This pulley drives the rubber belt of a carrier's flipper and is bolted to the outside of a wheel disc. The disc's outer face is z = 0; its 194 mm edge stands 2 mm out of the wheel and can centre the pulley. Five M6 screws on an 89 mm radius go through the disc. The belt is 40 mm wide, from z = 4 to 44, with round teeth at 10 mm pitch, and needs 72 of them. Its land lies 0.9 mm inside the pitch line. A guide rib, 6 mm wide and 5 mm high, runs round the middle inside. A separate flat ring, 233 mm across, closes the outer end at z = 45, on five M6 screws. A hub 80 mm across turns inside, and its 152 mm flange starts at z = 46. Torque peaks at 80 N m and the belt may pull 4.3 kN sideways. It runs wet and gritty. 120 a year.

Wet grit and a rubber belt suit acetal, turned and then milled, which needs no grease or coating. 72 teeth of 10 mm give a 229.2 mm pitch diameter, so the drum is 227.4 mm across, with 6 mm round gaps. It is 42 mm wide, 1 mm over the belt on each side. An inner flange of 233 mm is part of it; the outer side stays open so that a cutter can reach the teeth.

A groove 7 x 5.5 mm takes the guide rib. The inside is pocketed to 208 mm, which leaves 4.2 mm under the groove. Five bosses stay for the outer ring, with 8 mm holes, 17 mm deep, for brass inserts. Common M6 inserts for plastics need that size; a 7 mm hole would be 1 mm too small, and they would jam in it or split the boss. 8 mm still leaves 4 mm of boss round them. The foot is 8 mm thick over the disc, with a 194.2 mm recess for its edge. Its five 10 mm holes take steel bushes, so no screw bears on the plastic. Between them the foot is cut back to 182 mm, and the bosses round the bushes reach in to 160 mm, well clear of the hub.

The part in build123d (millimetres):

```python
"""Root pulley. z = 0 is its inner end, 1.5 below the disc's outer face. Sizes that end in _Y or _YS count from the carrier's middle plane, where that face is at 240."""

import math
from build123d import *

def polar(radius, angle):
    return radius * math.cos(math.radians(angle)), radius * math.sin(math.radians(angle))


def circle_of(radius, count, start=0):
    return [polar(radius, start + 360 * k / count) for k in range(count)]


TRACK_Y, TRACK_W = 168, 70
RIM_WEB_BORE = 160
RIM_BUSH = (10, 16, 1.5)
DISC_D = 194
DISC_T = 6
FRONT_DISC_T = 8
DISC_Y = TRACK_Y + TRACK_W - DISC_T
RIM_SCREWS = circle_of(89, 5)
BELT_PITCH = 10
ROOT_TEETH = 72
TIP_TEETH = 24
BELT_RADII = [n * BELT_PITCH / (2 * math.pi) for n in (ROOT_TEETH, TIP_TEETH)]
BELT_Y = 244
BELT_W = 40
BELT_CORD = 0.9
BELT_GAP_D = 6
BELT_GROOVE = (7, 5.5)
ROOT_D, TIP_D = (2 * (r - BELT_CORD) for r in BELT_RADII)
TEETH_YS = (BELT_Y - 1, BELT_Y + BELT_W + 1)
ROOT_Y, ROOT_FOOT_Y, ROOT_POCKET_D, ROOT_SCALLOP_D = 238.5, 248, 208, 182
FLANGE_D = 233
FLANGE_SCREWS = circle_of(100, 5, 36)
INSERT_HOLE = (8, 17)  # for the M6 brass inserts that take these screws


def half_section(outside, inside=(), start=0, edge=0.5, sharp=()):
    """Half of a turned piece, as steps of (diameter, where it ends). Outer corners are chamfered, except beside grooves and on the sharp diameters."""
    def corners(steps, sign):
        points, begin = [], start
        for k, (d, end) in enumerate(steps):
            groove = lambda i: 0 < i < len(steps) - 1 and steps[i][1] - steps[i - 1][1] < 12 and sign * steps[i][0] < min(sign * steps[i - 1][0], sign * steps[i + 1][0])
            for z, other, way in ((begin, k - 1, 1), (end, k + 1, -1)):
                stands_out = not 0 <= other < len(steps) or sign * (d - steps[other][0]) > 2.5 * edge and not groove(other)
                pair = [(d / 2 - sign * edge, z), (d / 2, z + way * edge)] if d and d not in sharp and stands_out and end - begin > 1.5 * edge else [(d / 2, z)]
                points += pair[::way]
            begin = end
        return points
    points = corners(outside, 1) + corners(inside or [(0, outside[-1][1])], -1)[::-1]
    return Plane.XZ * Face(Wire.make_polygon([(r, z - start) for r, z in points]))


def ring_face(inner_d, outer_d):
    return Face(Wire.make_circle(outer_d / 2), [Wire.make_circle(inner_d / 2)])


def scalloped(d, bosses, boss_r):
    """A round pocket that leaves these bosses standing, with the corners that a 12 mm cutter leaves."""
    with BuildSketch(mode=Mode.PRIVATE) as pocket:
        Circle(d / 2)
        with Locations(*bosses):
            Circle(boss_r, mode=Mode.SUBTRACT)
        fillet(pocket.vertices().filter_by(lambda v: abs(v.Y) > 1), 6.5)
    return pocket.face()


BELT_MIDDLE_Y = BELT_Y + BELT_W / 2


def belt_groove(d, z):
    """For the guide rib, in a pulley of this diameter; its middle plane is at z."""
    return Pos(0, 0, z) * ring_face(d - 2 * BELT_GROOVE[1], 2 * d)


end, foot = TEETH_YS[1] - ROOT_Y, ROOT_FOOT_Y - ROOT_Y
with BuildPart() as pulley:
    revolve(half_section([(FLANGE_D, TEETH_YS[0]), (ROOT_D, TEETH_YS[1])], [(DISC_D + 0.2, DISC_Y + FRONT_DISC_T), (RIM_WEB_BORE, TEETH_YS[1])], ROOT_Y, 0.3, [FLANGE_D, ROOT_D, RIM_WEB_BORE]), Axis.Z)
    extrude(belt_groove(ROOT_D, BELT_MIDDLE_Y - ROOT_Y), BELT_GROOVE[0] / 2, both=True, mode=Mode.SUBTRACT)
    extrude(Pos(0, 0, foot) * scalloped(ROOT_POCKET_D, FLANGE_SCREWS, 8), end, mode=Mode.SUBTRACT)
    extrude(scalloped(ROOT_SCALLOP_D, RIM_SCREWS, RIM_BUSH[0]), foot, mode=Mode.SUBTRACT)
    with Locations((0, 0, end)):
        with PolarLocations(ROOT_D / 2, ROOT_TEETH):
            Hole(BELT_GAP_D / 2, TEETH_YS[1] - TEETH_YS[0])
        with Locations(*FLANGE_SCREWS):
            Hole(INSERT_HOLE[0] / 2, INSERT_HOLE[1])
    with Locations(*RIM_SCREWS):
        Hole(RIM_BUSH[0] / 2)

result = pulley.part
```
